A belt inside a robot's arm is tensioned by sliding its motor plate along the arm's top. An M5 x 20 set screw pushes the plate, and this part holds that screw. Datum: midway between its two fixing points, on the arm's top; x points to the motor.

- Arm: 100 mm wide, with M5 threads at y ±38.
- Motor plate: 8 mm thick, front edge at x 11, moving 3 mm either way. The screw must meet it at mid-thickness, at y 0.
- Push: up to 1.57 kN, held for years.
- Room: an air block stands at x −9, between y 31 and 45; tubes cross 13 mm above the arm. Ahead of the middle there is space to x −17, where a tube crosses.
- Oil mist and vibration.
- 200 a year.

The push bends the bar sideways between its screws, 76 mm apart: 1,570 x 76/4 = 30 N m at the middle. That is also where the set screw's hole takes 5 of the 8 mm of thickness. A straight bar 12 mm wide would keep 3 x 12²/6 = 72 mm³ there and see 414 MPa, far above what 6061-T6 can bear.

So the bar has a belly on the side away from the motor, where there is room. At the screw it is 20 mm wide, which gives 200 mm³ and 149 MPa. Towards the ends it narrows to 12 mm and passes the air block with 3 mm to spare. Radii of 10 mm ease the corners where the belly begins.

It is 92 mm long and milled from 8 mm flat bar, so a thread at mid-thickness meets the plate squarely. The thread runs the full 20 mm, but length alone won't keep the screw from working loose under vibration. So it is set with medium threadlocker on threads wiped free of oil, renewed each time the belt is tensioned.

The model, in CadQuery:

```python
"""Jack bar."""

import math

import cadquery as cq

CLEAR = {3: 3.4, 4: 4.5, 5: 5.5, 6: 6.6, 8: 9, 10: 11}

LAND_Y = 38
WRIST_PLATE_T = 8
WRIST_PLATE_W = 92
JACK_BAR_HOLES = [(0, -LAND_Y), (0, LAND_Y)]
JACK_BAR_W, JACK_BELLY = 12, (56, 8)  # the belly makes up for the jack screw's hole

BELLY_X = -JACK_BAR_W / 2
BELLY_FOOT = JACK_BELLY[0] / 2
BELLY_TOP = BELLY_FOOT - JACK_BELLY[1] / math.tan(math.radians(25))

belly = (
    cq.Workplane("XY")
    .polyline([
        (BELLY_X, -BELLY_FOOT),
        (BELLY_X, BELLY_FOOT),
        (BELLY_X - JACK_BELLY[1], BELLY_TOP),
        (BELLY_X - JACK_BELLY[1], -BELLY_TOP),
    ])
    .close()
    .extrude(WRIST_PLATE_T)
)

part = (
    cq.Workplane("XY")
    .rect(JACK_BAR_W, WRIST_PLATE_W)
    .extrude(WRIST_PLATE_T)
    .edges("|Z")
    .fillet(2)
    .union(belly)
)
part = part.edges("|Z").filter(lambda e: abs(e.Center().y) < LAND_Y).fillet(10)

part = (
    part.faces(">Z")
    .workplane(origin=(0, 0, 0))
    .pushPoints(JACK_BAR_HOLES)
    .hole(CLEAR[5])
)
part = part.faces(">X").workplane(origin=(0, 0, WRIST_PLATE_T / 2)).hole(5)

result = part
```
